On a tracked slope mower, each track's wheel beam hangs outside a 3 mm steel side wall, and this part joins the two. Measured outward from the wall's outer face, the beam's top starts at 46 mm, its flat at 53 mm, and the wheels push up at 93 mm; the wall offers a straight strip from 105 to 850 mm ahead of the machine's rear. Two gussets, 604 mm apart, stand on the part and carry its moment to the frame's cross tubes. When the whole 275 kg comes onto one track, the push is 2,700 N. The guide horns of the moving track begin 62 mm from the wall, and the part must stay inside them. It lives in mud and wet grass, and 1,200 are needed a year.

The load is mainly twist: 2,700 N × 93 mm = 251 N m, which has to travel along the part to the gussets. That calls for a closed section. I take S235 box tube, 60 × 30 × 2 mm. Even if one gusset takes everything, the shear stress is 251,000 / (2 × 58 × 28 × 2) = 39 MPa. A folded channel of the same size and gauge would see over 1,000 MPa.

The 60 mm width laps 14 mm over the beam and stops 2 mm short of the horns. At 715 mm long it passes both gussets and stays on the wall's straight strip. The tube is sawn square, has one 5 mm vent hole in its lower face, and is welded and powder coated with the frame. With open ends, mud and wet grass would pack it and rust the 2 mm wall from inside, where powder hardly reaches. So I shut each end with a ribbed plastic plug for 60 × 30 × 2 mm tube, pressed in after coating; the vent hole drains the tube. The plug's lip must be no wider than the tube, since the horns pass 2 mm away.

The model, in FreeCAD:

```python
"""Beam shelf. The origin is its middle: its length runs along x, its width along y, and z is up. On the machine it lies 130 to 845 mm ahead of the rear, with one long side against the wall."""

import FreeCAD as App
import Part
from FreeCAD import Vector

TUBE_WALL = 2
SHELF_Y, SHELF_W, SHELF_H = (130, 845), 60, 30  # a box that takes the beam's twist to the gussets


def rounded_bar(w, h, radius, length):
    bar = Part.makeBox(length, w, h, Vector(-length / 2, -w / 2, -h / 2))
    long_edges = [e for e in bar.Edges if abs(e.CenterOfMass.x) < 0.001]
    return bar.makeFillet(radius, long_edges)


def box_tube(w, h, wall, length):
    tube = rounded_bar(w, h, 1.5 * wall, length)
    tube = tube.cut(rounded_bar(w - 2 * wall, h - 2 * wall, 0.5 * wall, length))
    vent = Part.makeCylinder(2.5, 2 * wall, Vector(0, 0, -h / 2 - wall / 2))
    return tube.cut(vent)


def make_beam_shelf():
    """A ribbed plastic plug is pressed into each end after coating."""
    return box_tube(SHELF_W, SHELF_H, TUBE_WALL, SHELF_Y[1] - SHELF_Y[0])


result = make_beam_shelf()
Part.show(result)
```
